When our spraying drone is packed, two folded arms lie one above the other along each side of its frame. This part holds both so that they neither swing nor rattle.

Datum: the middle of its seat on the frame beam's upright face; x outward, y along the beam, z up.
- Beam: 60 mm high, with M4 threads at y ±23, z ±17.
- Arms: 50 mm tubes along y, with axes at x 55, z ±40. They swing in from outside, by hand.
- A 12 mm spray hose runs along y at x 12, z −36 and needs holding.
- Rubber cord of 8 mm is in stock for grip.

An arm weighs up to about 8 kg; allow 200 N up or down on rough tracks. Expect sun, chemicals and −10 to 45 °C. We need 6,000 a year.

Two round seats must hold 50 mm tubes, let them in from the side and keep them there. Glass-filled nylon resists the chemicals, and injection moulding makes seats, hose eye and base in one piece.

Each seat has a radius of 25.2 mm, a wall of 3.3 to 4 mm and an open outer side. Cords at x 64, z ±12.8 stand into the mouths. A tube squeezes its cord by 1.8 mm on the way in, then sits behind it, so no moving latch is needed.

The seats are 26 mm wide to spread the load. A 3 mm web in the middle plane ties them to the base, and sloping ribs brace the base. The tool parts in that same plane, so every wall drafts both ways from it; a slide forms the back and the four 4.5 mm screw holes. The hose eye has a 12.3 mm bore, which lets the hose slide through.

The web runs on round the outside of each seat to x 60, standing 7 mm out from the wall. Without it there, the seats' outer lips are too weak for an upper arm thrown up or a lower arm thrown down: 200 N × 26 mm from the web's end, on a section of 26 × 3.75 mm (61 mm³), makes 85 MPa, where moist nylon breaks at about 110 MPa and sooner at 45 °C. The lip also gives by nearly 3 mm, so the tube can slip past a cord that holds it by only 1.8 mm. With it, wall and web make a T-section of 88 mm³, six times as stiff: the stress falls to 59 MPa and the give to less than 1 mm. The 7 mm also leave the spray tank, which swells when full, 6 mm of room beside the upper seat.

The model, in FreeCAD:

```python
"""Stowage clip."""

import math
import FreeCAD as App
import Part
from FreeCAD import Vector

X, Y = Vector(1, 0, 0), Vector(0, 1, 0)
BOTH = (1, -1)
CLEAR = {3: 3.4, 4: 4.5, 5: 5.5, 6: 6.6}
ROOT_FILLET = 1.3
RIB_FILLET = 1
ARM_STEP = 40  # the front arms lie so far above the middle of the frame beam and the rear arms below, to stack when folded
PIVOT_X = 250
SIDE_W = 30
SIDE_X = 180
CLIP_SCREWS = [(y, z) for y in (-23, 23) for z in (-17, 17)]
CLIP_BASE, CLIP_WEB, CLIP_W, CLIP_REACH, HOSE_EYE = 3.5, 3, 26, 70, (12, -36)
ARM_D = 50
HOSE_D = 12


def sin(angle):
    return math.sin(math.radians(angle))


def tan(angle):
    return math.tan(math.radians(angle))


def rect(u0, u1, v0, v1, r=0):
    return [(u0, v0, r), (u1, v0, r), (u1, v1, r), (u0, v1, r)]


def up_down(half):
    return [*half, *[(p[0], -p[1], *p[2:]) for p in half[::-1]]]


def inset(corners, by):
    area = sum(p[0] * q[1] - q[0] * p[1] for p, q in zip(corners, [*corners[1:], corners[0]]))
    by = by if area > 0 else -by
    points, out = [Vector(c[0], c[1], 0) for c in corners], []
    for k, (p, c) in enumerate(zip(points, corners)):
        a = (p - points[k - 1]).normalize()
        b = (points[(k + 1) % len(points)] - p).normalize()
        q = p + Vector(0, 0, 1).cross(a + b) * (by / (1 + a.dot(b)))
        r = c[2] if c[2:] else 0
        out.append((q.x, q.y, max(r - math.copysign(1, a.cross(b).z) * by, 0.3) if r else 0))
    return out


def sketch(corners, level=0):
    """A wire across y (u, v = x, z)."""
    points = [Vector(c[0], level, c[1]) for c in corners]
    bends = []
    for k, (p, c) in enumerate(zip(points, corners)):
        a = (points[k - 1] - p).normalize()
        b = (points[(k + 1) % len(points)] - p).normalize()
        r, half = c[2] if c[2:] else 0, math.degrees(a.getAngle(b)) / 2
        if r:
            middle = (a + b).normalize()
            bends.append((p + a * (r / tan(half)), p + middle * (r / sin(half) - r), p + b * (r / tan(half))))
        else:
            bends.append((p,))
    edges = []
    for this, after in zip(bends, [*bends[1:], bends[0]]):
        if len(this) == 3:
            edges.append(Part.Arc(*this).toShape())
        if (after[0] - this[-1]).Length > 1e-5:
            edges.append(Part.LineSegment(this[-1], after[0]).toShape())
    return Part.Wire(edges)


def pad(corners, height, draft=0):
    """An extrusion along y that narrows by its draft from start to end."""
    if draft:
        return Part.makeLoft([sketch(corners), sketch(inset(corners, height * tan(draft)), height)], True, True)
    return Part.Face(sketch(corners)).extrude(Y * height)


def boss(at, along, d, length, draft=0):
    if draft:
        return Part.makeCone(d / 2, d / 2 - length * tan(draft), length, Vector(*at), along)
    return Part.makeCylinder(d / 2, length, Vector(*at), along)


def is_interior(shape, edge):
    """Whether the two faces at this edge form an inside corner."""
    faces = shape.ancestorsOfType(edge, Part.Face)
    if edge.Degenerated or len(faces) != 2:
        return False
    p = edge.valueAt((edge.FirstParameter + edge.LastParameter) / 2)
    n1, n2 = [f.normalAt(*f.Surface.parameter(p)) for f in faces]
    across = n1 - n2
    if across.Length < 0.1:
        return False
    return shape.isInside(p + across.normalize() * 0.01, 1e-6, False)


CLIP_SEAT = PIVOT_X - SIDE_X - SIDE_W / 2
BUFFER_D, BUFFERS = 8, [(CLIP_SEAT + 9, 0, s * 12.8) for s in BOTH]  # the arm squeezes them by 1.8 as it passes


def stowage_clip_body():
    r = ARM_D / 2 + 4
    base = pad(rect(-1, CLIP_BASE + 0.2, -29, 29), 30, 0.6)
    # Both seats and the plate that joins them
    parts = [pad(up_down([(CLIP_REACH - 3.5, ARM_STEP - r), (CLIP_SEAT - r, ARM_STEP - r, r), (CLIP_SEAT - r, ARM_STEP + r, r), (CLIP_REACH, ARM_STEP + r)]), CLIP_W / 2, 1)]
    for s in BOTH:
        parts.append(pad([(1, s * 21), (29, s * 37), (29, s * 40.5), (1, s * 24.5)], 11, 1))
    for at in BUFFERS:
        parts.append(boss(at, Y, BUFFER_D + 3.8, CLIP_W / 2, 1))
    clip = base.multiFuse(parts).removeSplitter().Solids[0]
    clip = clip.makeFillet(ROOT_FILLET, [e for e in clip.Edges if is_interior(clip, e)])

    # The web runs on round the seats and stiffens their outer lips; it keeps 6 mm from the tank
    web = pad(up_down([(1, 28), (16, 39.8, 8), (30.9, 76, 36), (60, 76), (CLIP_REACH - 2, 13)]), CLIP_WEB / 2)
    clip = clip.fuse(web).removeSplitter().Solids[0]
    web_edges = [e for e in clip.Edges if 1 <= e.valueAt((e.FirstParameter + e.LastParameter) / 2).y <= CLIP_WEB]
    clip = clip.makeFillet(RIB_FILLET, [e for e in web_edges if is_interior(clip, e)])

    clip = clip.fuse(boss((HOSE_EYE[0], 0, HOSE_EYE[1]), Y, HOSE_D + 6, 7, 1)).removeSplitter()
    for s in BOTH:
        r = ARM_D / 2 + 0.2
        clip = clip.cut(pad(rect(CLIP_SEAT - ARM_D / 2, 120, s * ARM_STEP - r, s * ARM_STEP + r, r), 14, -1))
    clip = clip.cut(boss((HOSE_EYE[0], 0, HOSE_EYE[1]), Y, HOSE_D + 0.3, 12, -1))
    for at in BUFFERS:
        clip = clip.cut(boss(at, Y, BUFFER_D + 0.05, 14, -0.6))
    clip = clip.cut(Part.makeBox(10, 50, 100, Vector(-10, -10, -50)))
    return clip.fuse(clip.mirror(Vector(0, 0, 0), Y)).removeSplitter()


clip = stowage_clip_body()
for y, z in CLIP_SCREWS:
    clip = clip.cut(boss((0, y, z), X, CLEAR[4], 2 * CLIP_BASE))

result = clip
Part.show(result)
```
